- Job: crosses the right wall of a dog crate cabinet between a side door below and a drawer-bay panel above, and carries the door's inward stop.
- Datum: front end, lower edge, inner face.
- Uprights at both ends, 500 mm apart, 15 mm thick. Each has two 6 mm dowels standing out 15 mm, at heights 15 and 35.
- The 12 mm panel stands on the upper edge at height 50 and is glued there.
- A 2 mm steel stop plate lies on the inner face, held by two 3.5 x 13 tapping screws, 44 and 60 mm from the front end at height 20.
- The door's top edge is 2 mm below the datum.
- Worst load, a child hanging on an open drawer: through the panel, about 310 N down 13 mm from the front end and 160 N up 333 mm from it.
- Indoor, 10,000 needed a year.

The drawer load decides whether a plain strip will do. Held at its ends and taking the whole load without help from the panel, the rail sees about 16.5 N·m. Over 6,250 mm³ for a 50 x 15 mm section, that is 2.6 MPa, which MDF bears easily. So it is a sawn strip of oak-papered 15 mm board, 500 mm long.

Each end has two 6 mm bores, 16 mm deep and 20 mm apart, so the glued joint resists twisting.

The stop's screws reach 11 mm into the board. Their 2.5 mm pilots are 12.5 mm deep and end 2.5 mm short of the outer face, so no hole shows above the door.

The model, in FreeCAD:

```python
"""Right middle rail, centred on the origin: front end at -X, lower edge at -Y, inner face at -Z."""

import FreeCAD as App
import Part
from FreeCAD import Vector

DEPTH = 600
BOARD = 15
STRIP = 50
SIDE_W = DEPTH - 2 * STRIP
GAP = 2
SIDE_DOOR_W = SIDE_W - 2 * GAP
LATCH_PITCH_X = 16
SIDE_STOP_X = STRIP - SIDE_DOOR_W / 2
STOP_SCREWS_AT = 20  # above the opening
DOWEL_PITCH = 20
DOWEL_BORE = (6, 16)
PILOT = (2.5, 12.5)


def row(pitch, count=2, middle=0):
    return [middle + pitch * (i - (count - 1) / 2) for i in range(count)]


STOP_SCREWS = [(x, STOP_SCREWS_AT) for x in row(LATCH_PITCH_X)]


def rail(length):
    p = Part.makeBox(length, STRIP, BOARD, Vector(-length / 2, -STRIP / 2, -BOARD / 2))
    diameter, depth = DOWEL_BORE
    bores = [
        Part.makeCylinder(diameter / 2, depth, Vector(end * length / 2, y, 0), Vector(-end, 0, 0))
        for end in (-1, 1)
        for y in row(DOWEL_PITCH)
    ]
    return p.cut(bores)


pilots = [
    Part.makeCylinder(PILOT[0] / 2, PILOT[1], Vector(SIDE_STOP_X + x, y - STRIP / 2, -BOARD / 2))
    for x, y in STOP_SCREWS
]

result = rail(SIDE_W).cut(pilots)
Part.show(result)
```
